Design the foot under a small post that carries a 90 g laser sensor beside a water basin. The post is 20 x 40 mm in section, and its sensor hole lies 52 mm above its lower end; the sensor's axis must be 92 mm above the deck. The post has two M5 threads in its lower end, 22 mm apart along its 40 mm side, and takes 8 mm of screw. The deck is 3 mm stainless with two M5 nuts pressed in from below, also 22 mm apart, on a line 30 mm to one side of the post's middle. Only knocks and splashes load it. We need 25 a year.

The sensor's height fixes the foot at 92 - 52 = 40 mm. A block sawn from 6061 bar and drilled is stiffer than a bent bracket and needs no tool. Anodising protects it from the splashes.

It measures 50 x 40 mm in plan. The post stands flush with one end, which leaves 30 mm of open top for the deck screws.

Both pairs of M5 x 20 screws sit in 10 mm counterbores 28 mm deep, with 12 mm of metal under the heads. That leaves 8 mm of screw for the post or for the deck's nuts. The post's pair goes in from below, before the foot is set down. The deck's pair goes in from above, 30 mm away, so the sensor and post come off the deck as one unit.

A plain block could be fixed to neither the post nor the deck, so the program cuts all four screw holes. Each pair lies 10 mm from its own end of the block and 11 mm to either side of the middle line: 5.5 mm right through, with the 10 mm counterbores 28 mm deep from below for the post's pair and from above for the deck's.

CAD program (FreeCAD, mm):

```python
"""Sensor foot."""

import FreeCAD as App
import Part
from FreeCAD import Vector

Z = Vector(0, 0, 1)
SENSOR_FOOT = (50, 40, 40)

sizes = SENSOR_FOOT

w, d, h = sizes
part = Part.makeBox(w, d, h, Vector(-w / 2, -d / 2, 0))
for x, z, way in ((10 - w / 2, 0, -Z), (w / 2 - 10, h, Z)):  # the post's screws enter from below, the deck's from above
    for y in (-11, 11):
        point = Vector(x, y, z)
        part = part.cut(Part.makeCylinder(5.5 / 2, h, point, -way))
        part = part.cut(Part.makeCylinder(10 / 2, 28, point, -way))

result = part
Part.show(result)
```
